- Top piece of a compressed air filter: joins the pipe to a bowl below and carries it. 30,000 a year.
- Heights are from its open lower face.
- Fittings: G1/2, 14 mm long, Ø28 washers, 70 mm face to face, at 38.6 mm. Air enters left, 2,000 l/min free at 6 bar.
- Bowl: mouth Ø59.9, top at 20 mm, 59×2 O-ring at 16.4 mm.
- Guard holding the bowl: rim Ø60.4, top at 10 mm, eight greased lugs to Ø64.5, 26° long. It enters 3.5 mm high, turns 20° right and sinks 3 mm; locked, undersides slope from 6.4 to 3 mm.
- Deflector, returning clean air: Ø20 spigot, shoulder at 23.5 mm, 20×1.5 O-ring.
- M5×8.5 post: collar at 38.5 mm.
- Front label: 24×9.5 mm.
- Wall bracket: fits two pockets each in front and back, 12.8 mm wide, 21.2 mm high, 4 mm deep, 52.8 mm between centres, at 38.6 mm.
- Lugs pull 2.8 kN at 10 bar; test at 15. Hands open it vented, never from 6 bar.
- Oil, water, knocks; whole filter under 400 g.

Pressure must hold the lock shut, yet a vented bowl must open by hand. So eight ribs in the mouth carry the lugs on ramps of about 15°, and unlocking means climbing them. At 6 bar that takes 1,700 N × 0.031 m × tan(15° + 8.5°) = 23 N·m at a friction of 0.15. Each rib bears on about 10 × 1.8 mm, or 20 MPa at 10 bar. Notches, not ribs, lie behind the front and back flats, where the skirt is thinner. The skirt still needs testing at 15 bar.

A ring boss separates the two air streams. Incoming air turns down round it; clean air rises inside and leaves through a 14.5 mm throat, at about 29 m/s.

The head is die-cast in aluminium A380. Zinc is 2.4 times as dense and would break the mass limit. Seal bores, ramps and threads are machined, since drafted cores cannot form them. Paint covers the outside.

CAD program (CadQuery, mm):

```python
"""Head."""

from math import cos, degrees, radians, sin, tan
import cadquery as cq

PLAY = 0.3  # between moulded pieces
CAST_DRAFT, CORE_DRAFT, POCKET_DRAFT = 1.5, 2, 5  # degrees, die casting
STOCK = 0.4  # on the casting's machined faces
HEAD_H, CROWN_D, HEAD_WALL, CAST_R = 54.6, 49, 3.5, 1
SKIRT_D, SKIRT_H, SHOULDER_SLOPE = 69.6, 27.5, 3
BEVEL_W, BEVEL_H = 1.2, 3
HEAD_DEPTH, FLAT_BLEND = 68, 23
PORT_FACES, BLOCK_DEPTH, BLOCK_H = 70, 33, 30.5
PORT_H = HEAD_H - 16
PORT_D, PORT_PITCH, PORT_THREAD = 20.955, 1.814, 14.5
PORT_DRILL, PORT_MOUTH = 19, 22.5
PORT_TAP_DEPTH, PORT_DEPTHS = PORT_THREAD + 2.8 * PORT_PITCH, (20, 22.5)
POCKET_X, POCKET_W, POCKET_H, POCKET_DEPTH = 26.4, 12.8, 21.2, 4  # for a wall bracket
ARROW_L, ARROW_W, ARROW_RISE, ARROW_H = 9, 4.6, 0.6, 8.8
MARK, MARK_DEPTH = [(10.5, -11), (14.5, -11), (23, 0)], 2.4  # half the flow mark's outline
RING_D, RING_H, TUNNEL_W, THROAT_D = 26.4, 23.5, 25, 15  # ring boss and outlet tunnel
BOSS_D, BOSS_H, BOSS_LEAD = 9.4, 38.5, 5.8  # boss for the post
GUARD_BORE, SEAL_BORE, SEAL_BORE_H, LEAD_IN = 60.9, 60.3, 23.9, 0.4
GROOVE_D, GROOVE_W, GROOVE_H = 63.1, 2.7, 15  # for an O-ring 59 x 2
RECESS_D, RECESS_DEPTH, SOCKET_D, SOCKET_DEPTH = 22.4, 2.2, 20.2, 5.5  # take the deflector and its O-ring
LUGS, TWIST, FALL = 8, 20, 3
TRACK_D, TRACK_FLOOR, TRACK_ROOF = 65, 6.2, 10.7  # a turned groove; its roof drives the lugs down the ramps
NOTCH_D, NOTCH_END_D = 65.1, 4
RAMP_D, RAMP_W, RAMP_FLANK, RIB_H = 64.9, 3.4, 15, 4.6  # the ribs are what the notches leave of a left-hand trapezoidal thread
LUG_PLAY = 0.25
RIM_H, LIFT = 10, FALL + 0.5  # the guard's rim over the skirt's mouth, and its rise to the end of the notches
BAYONET_LEAD, RIB_ANGLE = FALL * 360 / TWIST, 180 / LUGS  # the ribs lie clear of the skirt's flats
NOTCH_R = (NOTCH_D - NOTCH_END_D) / 2
NOTCH_ARC = TWIST - degrees(LUG_PLAY / NOTCH_R)
RAMP_FROM, RAMP_TO = 9, 82  # the thread's ends, in degrees from a notch's middle
POST_D = 5
POST_IN_HEAD = 8.5
POST_DRILL, POST_TAP_DEPTH, POST_DRILL_DEPTH = 4.2, 11, 12.5


def lean(length, angle):
    return length * tan(radians(angle))


def polar(r, angle):
    return r * cos(radians(angle)), r * sin(radians(angle))


def turned(*corners):
    """An outline revolved about Z; a corner is (r, z) or (r, z, fillet radius)."""
    outline = cq.Sketch().polygon([corner[:2] for corner in (*corners, corners[0])])
    for r, z, radius in (corner for corner in corners if len(corner) == 3):
        outline.reset().vertices(cq.selectors.NearestToPointSelector((r, z, 0))).fillet(radius)
    return cq.Workplane("XZ").placeSketch(outline).revolve()


def ramp_height(angle):
    """Of a ramp over the skirt's mouth, so many degrees from the middle of its notch."""
    return RIB_H - (angle - RIB_ANGLE) * FALL / TWIST


def on_flank(r):
    """A point of a ramp's section; it falls toward the axis, which centres the guard and holds its rim in."""
    return r, -lean(RAMP_D / 2 - r, RAMP_FLANK)


def along_ramp(section, first, last):
    """A section swept down a ramp from the first angle to the last."""
    path = cq.Wire.makeHelix(BAYONET_LEAD, ramp_height(first) - ramp_height(last), NOTCH_R, lefthand=True)
    return (
        cq.Workplane("XZ").polyline(section).close().sweep(path, isFrenet=True)
        .rotate((0, 0, 0), (0, 0, 1), last)
        .translate((0, 0, ramp_height(last)))
    )


def round_the_skirt(tool):
    """The same tool at every lug."""
    shape = tool.val()
    return cq.Workplane().polarArray(0, 0, 360, LUGS).eachpoint(lambda loc: shape.moved(loc))


PORT_PLANES = [cq.Plane(origin=(side * PORT_FACES / 2, 0, PORT_H), xDir=(0, 0, 1), normal=(side, 0, 0)) for side in (-1, 1)]


def head_outside():
    """The casting's outer form: skirt, crown and port blocks."""
    skirt_r = SKIRT_D / 2
    blocks = (
        cq.Workplane("XZ", origin=(0, 0, PORT_H))
        .rect(PORT_FACES + 4 * STOCK, BLOCK_H)
        .extrude(BLOCK_DEPTH / 2, taper=CAST_DRAFT)
        .edges("not >Y").fillet(CAST_R)
    )
    pocket = cq.Sketch().rect(POCKET_W, POCKET_H).vertices().fillet(1.2)
    pockets = (
        cq.Workplane("XZ", origin=(0, -BLOCK_DEPTH / 2, PORT_H))
        .rarray(2 * POCKET_X, 1, 2, 1)
        .placeSketch(pocket)
        .extrude(-POCKET_DEPTH, taper=POCKET_DRAFT)
    )
    blocks = (
        blocks.cut(pockets)
        .faces("|Y").faces(">Y[1]").edges().fillet(0.8)
        .mirror("XZ", union=True)
    )

    plan = (
        cq.Sketch().circle(skirt_r).rect(2 * SKIRT_D, HEAD_DEPTH, mode="i")
        .vertices(">Y or <Y").fillet(FLAT_BLEND)
    )
    outside = (
        cq.Workplane("XY", origin=(0, 0, -STOCK)).placeSketch(plan).extrude(HEAD_H)
        .intersect(turned((0, -STOCK), (skirt_r - BEVEL_W, -STOCK), (skirt_r - BEVEL_W, 0), (skirt_r + BEVEL_W, 2 * BEVEL_H),
                          (skirt_r + BEVEL_W, SKIRT_H), (0, SKIRT_H + lean(skirt_r, SHOULDER_SLOPE))))
        .edges().filter(lambda e: SKIRT_H < e.Center().z < SKIRT_H + 0.5).fillet(CAST_R)
        .union(turned((0, BEVEL_H), (CROWN_D / 2, BEVEL_H), (CROWN_D / 2, HEAD_H, CAST_R), (0, HEAD_H)))
        .edges("%CIRCLE")
        .filter(lambda e: abs(e.radius() - CROWN_D / 2) < 0.01 and e.Center().z < PORT_H)
        .fillet(CAST_R)
        .union(blocks)
    )

    # raised arrow: the way to lock
    tip, barb, shaft_end = ARROW_L / 2, ARROW_W / 2, 1.5
    arrow = (
        cq.Workplane("XZ", origin=(0, 0.1 - HEAD_DEPTH / 2, ARROW_H))
        .polyline([(0.5, -barb), (tip, 0), (0.5, barb)]).close()
        .extrude(ARROW_RISE + 0.1, taper=15)
        .moveTo((shaft_end - tip) / 2, 0).rect(shaft_end + tip, ARROW_W / 2)
        .extrude(ARROW_RISE + 0.1, taper=15)
    )

    # sunk flow mark, which also cores out the metal over the outlet tunnel
    outline = [*MARK, *[(x, -y) for x, y in MARK[-2::-1]], MARK[0]]
    mark = (
        cq.Workplane("XY", origin=(0, 0, HEAD_H))
        .placeSketch(cq.Sketch().polygon(outline).vertices().fillet(1.5))
        .extrude(-MARK_DEPTH, taper=2 * POCKET_DRAFT)
    )
    return (
        outside.union(arrow).cut(mark)
        .faces("|Z").faces(">Z[-2]").edges().fillet(0.8)
    )


def head_core():
    """The room in the casting: the inlet side lies round the ring boss, the outlet side within it."""
    ceiling, roof, ring_end = SKIRT_H - HEAD_WALL, HEAD_H - HEAD_WALL, RING_H - STOCK
    mouth_r, crown_r, well_r = SEAL_BORE / 2 + 0.1, CROWN_D / 2 - HEAD_WALL, SOCKET_D / 2 - STOCK
    slope, pin_r = lean(roof - ring_end, CORE_DRAFT), (POST_DRILL - STOCK) / 2
    tunnel_floor, tunnel_h, top_w = PORT_H - TUNNEL_W / 2, HEAD_H / 2 + 1, TUNNEL_W + 1
    floor_w = top_w - 2 * lean(tunnel_h, CORE_DRAFT)
    section = (
        cq.Sketch()
        .polygon([(-floor_w / 2, 0), (floor_w / 2, 0), (top_w / 2, tunnel_h), (-top_w / 2, tunnel_h), (-floor_w / 2, 0)])
        .vertices("<Y").fillet(TUNNEL_W / 2 - 1)
    )
    tunnel = cq.Workplane("YZ", origin=(0, 0, tunnel_floor)).placeSketch(section).extrude(CROWN_D / 2)
    return (
        turned((RING_D / 2, ring_end), (crown_r, ring_end), (crown_r - slope, roof), (RING_D / 2 + slope, roof))
        .cut(tunnel)
        .edges().filter(lambda e: e.Center().z > tunnel_floor - 0.1).fillet(0.8)
        .union(turned((0, -STOCK), (mouth_r, -STOCK), (mouth_r - lean(ceiling, CORE_DRAFT), ceiling, CAST_R),
                      (crown_r - 1, ceiling), (crown_r - 1, ring_end), (0, ring_end)))
        .union(turned((0, ring_end), (well_r, ring_end), (well_r - slope, roof, CAST_R),
                      (BOSS_D / 2 + lean(roof - BOSS_H, CORE_DRAFT), roof, CAST_R), (BOSS_D / 2, BOSS_H),
                      (BOSS_LEAD / 2, BOSS_H), (pin_r, BOSS_H + 1.2),
                      (pin_r - lean(POST_IN_HEAD, 3.5), BOSS_H + POST_IN_HEAD), (0, BOSS_H + POST_IN_HEAD + 0.5)))
    )


def port_core(side):
    """The cored inlet (-1) or outlet (1); the outlet's throat runs on into the ring boss."""
    mouth_r, floor = PORT_DRILL / 2 - STOCK / 2, STOCK - PORT_DEPTHS[side > 0]
    corners = [(0, 1), (mouth_r, 1), (mouth_r - lean(1 - floor, CORE_DRAFT), floor)]
    if side > 0:
        end = BOSS_D / 2 + 0.6 - PORT_FACES / 2
        corners += [(THROAT_D / 2, floor), (THROAT_D / 2 - lean(floor - end, CORE_DRAFT), end), (0, end)]
    else:
        corners += [(0, floor)]
    return cq.Workplane(obj=turned(*corners).val().moved(cq.Location(PORT_PLANES[side > 0])))


def head_casting():
    return head_outside().cut(head_core()).cut(port_core(-1)).cut(port_core(1))


SKIRT_CONTOUR = [(GUARD_BORE / 2 + LEAD_IN, 0), (GUARD_BORE / 2, LEAD_IN), (GUARD_BORE / 2, RIM_H + LIFT + PLAY),
                 (SEAL_BORE / 2, GROOVE_H - LEAD_IN), (SEAL_BORE / 2, SEAL_BORE_H)]
RING_CONTOUR = [(RECESS_D / 2 + lean(LEAD_IN, 30), RING_H), (RECESS_D / 2, RING_H + LEAD_IN), (RECESS_D / 2, RING_H + RECESS_DEPTH),
                (SOCKET_D / 2, RING_H + RECESS_DEPTH), (SOCKET_D / 2, RING_H + SOCKET_DEPTH)]

bore_r, fall = on_flank(SEAL_BORE / 2)
groove = [(bore_r, fall), (RAMP_D / 2, 0), (RAMP_D / 2, RAMP_W), (bore_r, RAMP_W - fall)]
ramp = along_ramp(groove, RAMP_FROM, RAMP_TO)

notch_end, notch_inner, notch_outer = NOTCH_ARC / 2, NOTCH_R - NOTCH_END_D / 2, NOTCH_D / 2
notch = (
    cq.Workplane()
    .moveTo(*polar(notch_outer, -notch_end))
    .threePointArc((notch_outer, 0), polar(notch_outer, notch_end))
    .tangentArcPoint(polar(notch_inner, notch_end), relative=False)
    .threePointArc((notch_inner, 0), polar(notch_inner, -notch_end))
    .tangentArcPoint(polar(notch_outer, -notch_end), relative=False)
    .close()
    .extrude(RIM_H + LIFT)
)

head = (
    head_casting()
    # mouth and ports are faced
    .intersect(cq.Workplane().box(PORT_FACES, 2 * SKIRT_D, 2 * HEAD_H, centered=(True, True, False)))
    # bores, the end of the ring boss, and the groove of the bowl's O-ring
    .cut(turned((0, 0), *SKIRT_CONTOUR, (RING_D / 2 + 1, SEAL_BORE_H), (RING_D / 2 + 1, RING_H),
                *RING_CONTOUR, (0, RING_H + SOCKET_DEPTH)))
    .cut(cq.Workplane(origin=(0, 0, GROOVE_H)).circle(GROOVE_D / 2).extrude(GROOVE_W))
    # bayonet: the track, the entry notches, and the ramps on the ribs between them
    .cut(cq.Workplane(origin=(0, 0, TRACK_FLOOR)).circle(TRACK_D / 2).extrude(TRACK_ROOF - TRACK_FLOOR))
    .cut(round_the_skirt(notch))
    .cut(round_the_skirt(ramp))
    # thread for the post
    .cut(turned((0, BOSS_H), (POST_D / 2, BOSS_H), (POST_D / 2, BOSS_H + POST_TAP_DEPTH),
                (POST_DRILL / 2, BOSS_H + POST_TAP_DEPTH), (POST_DRILL / 2, BOSS_H + POST_DRILL_DEPTH),
                (0, BOSS_H + POST_DRILL_DEPTH + lean(POST_DRILL / 2, 20))))
)
# ports
for face, depth in zip(PORT_PLANES, PORT_DEPTHS):
    port = cq.Workplane(face)
    head = head.copyWorkplane(port).cskHole(PORT_D, PORT_MOUTH, 90, PORT_TAP_DEPTH)
    head = head.copyWorkplane(port).hole(PORT_DRILL, depth)

result = head
```
